Between a clamping screw and its hand grip, on a stand for cured ham, a link has to turn the corner.

- The screw's end has a socket 6.1 mm across and 12 mm deep, in line with its axis.
- The grip has the same socket in its end, and stands at right angles to the screw. It is 37 mm long and 9 mm thick.
- Both joints are welded round the socket's mouth, so the torch needs to get at them.
- A hand pushes with up to 30 N at the grip's far end, in any direction.
- The crank should stay compact, since it swings round close to other parts.
- Salt, fat and washing; hands slide over it, so no edges.
- Yearly number: 3,000.

Round stainless 304 wire, 6 mm thick, fits both sockets with 0.1 mm of play and needs a single bend. That is cheaper than machining a corner, and it leaves nothing sharp to the hand.

The bend's middle line has a 10 mm radius, more than one and a half diameters, so the wire doesn't flatten much. It starts right at the screw's mouth. On the other side 1 mm of straight wire is left before the grip, so the grip's mouth sits 11 mm from the screw's axis. Both ends are straight for the full 12 mm of their sockets, and chamfered by 0.5 mm to enter them easily.

With the 37 mm grip, the hand acts 48 mm from the screw's axis. 30 N there is 1.4 N·m, and on a 6 mm wire that bends with about 68 MPa, a third of the proof stress of 304. The finished wire is tumbled and polished.

CAD program (CadQuery, mm):

```python
"""Crank elbow. Origin at the mouth of the clamping screw's socket."""

import cadquery as cq

EDGE = 0.5  # chamfer on the wire's ends
ELBOW_D, ELBOW_R, ELBOW_OUT = 6, 10, 1
SOCKET_L = 12

path = (
    cq.Workplane("XZ")
    .moveTo(0, -SOCKET_L)
    .lineTo(0, 0)
    .tangentArcPoint((ELBOW_R, ELBOW_R), relative=False)
    .lineTo(ELBOW_R + ELBOW_OUT + SOCKET_L, ELBOW_R)
)

elbow = (
    cq.Workplane("XY", origin=(0, 0, -SOCKET_L))
    .circle(ELBOW_D / 2)
    .sweep(path)
    .faces("%PLANE")
    .edges()
    .chamfer(EDGE)
)

result = elbow
```
